Design the flexible link between the fixed and the moving half of a prosthetic foot's shock unit. It has to bring the foot back to centre with about 1.5 N m a degree, add some shock force and keep sand out.

Heights in mm start at the floor of the lower seat. The upper seat, its mirror image, has its ceiling at 22. They close by 15 and turn 10 degrees each way. Each seat is 2 deep, of radius 25.2 at its floor, and narrows under a 60 degree undercut to 24.3 at its neck, 1.5 from the floor. In each floor are sixteen pockets on radius 21.7, 3.4 wide, 7 degrees long between the centres of their round ends, and 3 deep. The rear lies midway between two pockets.

Parts inside reach radius 19; outside nothing is in the way. Air must be able to get from inside the ring into the pockets, which are blind. The ring's inside breathes through a slot at the rear of the lower seat's floor, which reaches radius 19.2 and must stay open. Make 1,500 a year, for two million steps outdoors.

A solid sleeve 22 mm high could not close by 15 mm. This ring is therefore a hollow double cone that folds outward at its ridge, so its wall is bent, not crushed, over the first 13.2 mm. There the folded halves meet. The last 1.8 mm squeezes them between the seats' rims, which end up 3 mm apart, and this cushions the stop. The wall is about 2 mm thick in the cones, and the ridge has a radius of 32.7 mm.

The material is polyurethane (TPU) of 90 Shore A, injection moulded. The hollow is wider than its mouths, so it is formed round a mandrel that is taken out in pieces.

The ring is moulded 1.5 mm taller than its space and sits under preload. Each end has a barbed bead, 0.25 mm larger than the undercut, that snaps in and seals.

Sixteen lobes at each end turn the ring. At 10 degrees, 15 N m on radius 21.7 mm is 43 N a lobe, or about 4 MPa. They are 0.4 mm wider than their pockets, so they sit squeezed. The 0.05 mm left at each of their ends is not enough to let air past, as it must: a plain lobe measures 19.5 mm² in plan and its pocket 18.1 mm², so a plain lobe, once squeezed, fills the pocket. Each lobe therefore has a groove 1.8 mm wide and 1.6 mm deep down the middle of its inner side, carried on along the bead's bore into the hollow. That leaves 16.6 mm² of lobe, and so 1.5 mm² of the pocket open for air.

Two flat tabs, 22 mm wide, sit at the rear.

The model, in build123d:

```python
"""Elastic ring. Drawn at its free height, so that it presses into its two seats by the preload.

The floor of the lower seat, where the brief's heights start, is at z = 172 here; the rear is toward -y.
The flange carries the lower seat and the collar the upper one; a seat is called a dish below.
"""

from math import atan2, degrees, radians, tan
from build123d import *

FLANGE_Z = 174
RIDGE_Z = 183
COLLAR_Z = 192
RING_END_R, RING_RIDGE_R, RING_BULGE_R = 26.2, 32.7, 30
RIDGE_H, RIDGE_OUT = 1.2, 0.6
TAB_W, TAB_Y, TAB_LEAN, TAB_R, TAB_EDGE_R, TAB_BLEND_R = 22, -28.2, 10, 1.5, 0.6, 1
PRELOAD, DISH = 1.5, 2
BEAD_H, BEAD_R, KNEE_AT, KNEE_R, FOLD_AT, FOLD_R = 3.4, 1.5, 24.5, 2, 30.7, 3
LOBES, LOBE_R, LOBE_W, LOBE_ARC, LOBE_H = 16, 21.7, 3.4, 7, 3
LOBE_ANGLES = [(k + 0.5) * 360 / LOBES for k in range(LOBES)]
FLOOR_Z, CEILING_Z = FLANGE_Z - DISH, COLLAR_Z + DISH
DISH_R, DOVETAIL, DOVETAIL_H = 25.2, 60, 1.5
BEAD_GRIP, BEAD_TOE, BARB_R = 0.25, 0.6, 0.3
LOBE_GRIP, LOBE_END_PLAY = 0.4, 0.1
AIR_GROOVE_W, AIR_GROOVE_DEPTH = 1.8, 1.6
MOUTH_R = DISH_R - DOVETAIL_H / tan(radians(DOVETAIL))
RING_BORE_R = LOBE_R - (LOBE_W + LOBE_GRIP) / 2
LEAD_IN = 0.5


def turn_at(a, b, c):
    """The angle, in radians and left positive, by which the way from a over b to c turns."""
    u, v = Vector(b[:2]) - Vector(a[:2]), Vector(c[:2]) - Vector(b[:2])
    return atan2(u.cross(v).Z, u.dot(v))


def rounded(corners):
    """The lines and tangent arcs along corners (u, v) or (u, v, radius)."""
    edges, at = [], Vector(corners[0][:2])
    for a, b, c in zip(corners, corners[1:], corners[2:]):
        corner, radius = Vector(b[:2]), b[2] if len(b) > 2 else 0
        come, go = (corner - Vector(a[:2])).normalized(), (Vector(c[:2]) - corner).normalized()
        reach = radius * tan(abs(turn_at(a, b, c)) / 2)
        edges.append(Edge.make_line(at, corner - come * reach))
        at = corner + go * reach
        if radius:
            edges.append(Edge.make_tangent_arc(corner - come * reach, come, at))
    return edges + [Edge.make_line(at, corners[-1][:2])]


def outline(corners):
    """The face inside a closed run of corners; the first one is sharp."""
    face = Face(Wire(rounded([*corners, corners[0]])))
    return face if face.normal_at().Z > 0 else -face


def arc_slots(r, width, arc, angles, z):
    """Round-ended arcs about the ring's axis at height z, one across each angle."""
    with BuildSketch() as plan:
        for angle in angles:
            with BuildLine(mode=Mode.PRIVATE):
                spine = CenterArc((0, 0), r, angle - arc / 2, arc)
            SlotArc(spine, width)
    return plan.sketch.moved(Pos(0, 0, z))


def dish_side(floor_z, way):
    """A dish's wall from its floor to its rim, upward (way 1) or downward (-1): a dovetail, then a lead-in."""
    return [(DISH_R, floor_z), (MOUTH_R, floor_z + way * DOVETAIL_H), (MOUTH_R + DISH - DOVETAIL_H, floor_z + way * DISH)]


def bead_side(floor_z, way):
    """A bead's outside from its end face to its shoulder: a barb that is a little larger than the dovetail."""
    _, (neck_r, neck_z), (rim_r, rim_z) = dish_side(floor_z, way)
    barb_r = DISH_R - BEAD_TOE / tan(radians(DOVETAIL)) + BEAD_GRIP
    return [(MOUTH_R, floor_z), (barb_r, floor_z + way * BEAD_TOE, BARB_R), (neck_r + BEAD_GRIP, neck_z, BARB_R), (rim_r + BEAD_GRIP, rim_z),
            (RING_END_R, rim_z)]


def ring_hollow():
    """The room inside the free ring: its bore, and between its two beads the fold."""
    low, high = FLOOR_Z - PRELOAD / 2, CEILING_Z + PRELOAD / 2
    with BuildPart() as hollow:
        with BuildSketch(Plane.XZ):
            add(outline([(0, low), (RING_BORE_R, low), (RING_BORE_R, low + BEAD_H, BEAD_R), (KNEE_AT, low + BEAD_H, KNEE_R),
                         (FOLD_AT, RIDGE_Z, FOLD_R), (KNEE_AT, high - BEAD_H, KNEE_R), (RING_BORE_R, high - BEAD_H, BEAD_R),
                         (RING_BORE_R, high), (0, high)]))
        revolve(axis=Axis.Z)
    return hollow.part


low, high = FLANGE_Z - PRELOAD / 2, COLLAR_Z + PRELOAD / 2
with BuildPart() as ring:
    with BuildSketch(Plane.XZ):
        with BuildLine():
            Polyline((RING_END_R, high), (DISH_R, high + DISH), (0, high + DISH), (0, low - DISH), (DISH_R, low - DISH), (RING_END_R, low))
            RadiusArc((RING_END_R, low), (RING_RIDGE_R - RIDGE_OUT, RIDGE_Z - RIDGE_H / 2), -RING_BULGE_R)
            Polyline((RING_RIDGE_R - RIDGE_OUT, RIDGE_Z - RIDGE_H / 2), (RING_RIDGE_R, RIDGE_Z - RIDGE_H / 4),
                     (RING_RIDGE_R, RIDGE_Z + RIDGE_H / 4), (RING_RIDGE_R - RIDGE_OUT, RIDGE_Z + RIDGE_H / 2))
            RadiusArc((RING_RIDGE_R - RIDGE_OUT, RIDGE_Z + RIDGE_H / 2), (RING_END_R, high), -RING_BULGE_R)
        make_face()
    revolve(axis=Axis.Z)
    # The two rear tabs lean out toward the ridge, and are blended into the cones
    with BuildPart(mode=Mode.PRIVATE) as tab:
        with BuildSketch(Plane.XY.offset(high)):
            RectangleRounded(TAB_W, -2 * TAB_Y, TAB_R)
        with BuildSketch(Plane.XY.offset(RIDGE_Z)):
            RectangleRounded(TAB_W, 2 * ((high - RIDGE_Z) * tan(radians(TAB_LEAN)) - TAB_Y), TAB_R)
        loft()
        fillet(tab.faces().sort_by(Axis.Z)[-1].edges(), TAB_EDGE_R)
        split(bisect_by=Plane.XZ)
        mirror(about=Plane.XY.offset(RIDGE_Z))
    add(tab.part)
    fillet(ring.edges(Select.NEW).filter_by(GeomType.BSPLINE), TAB_BLEND_R)
    add(ring_hollow(), mode=Mode.SUBTRACT)
    # At each end the bead's barb, and the lobes
    lobe_arc = LOBE_ARC - degrees((LOBE_GRIP + LOBE_END_PLAY) / LOBE_R)
    for z, way in ((high + DISH, 1), (low - DISH, -1)):
        with BuildSketch(Plane.XZ):
            add(outline([*bead_side(z, -way), (RING_END_R, z)]))
        revolve(axis=Axis.Z, mode=Mode.SUBTRACT)
        extrude(arc_slots(LOBE_R, LOBE_W + LOBE_GRIP, lobe_arc, LOBE_ANGLES, z), amount=LOBE_H - LOBE_END_PLAY, dir=(0, 0, way))
    chamfer(ring.edges().group_by(Axis.Z)[0] + ring.edges().group_by(Axis.Z)[-1], LEAD_IN)
    # Air grooves down the lobes' inner sides and along the beads' bores; one cut serves both ends, as it crosses only the hollow between them
    with Locations((0, 0, RIDGE_Z)), PolarLocations(RING_BORE_R, LOBES, LOBE_ANGLES[0]):
        Box(2 * AIR_GROOVE_DEPTH, AIR_GROOVE_W, CEILING_Z - FLOOR_Z + 4 * LOBE_H, mode=Mode.SUBTRACT)

result = ring.part
```
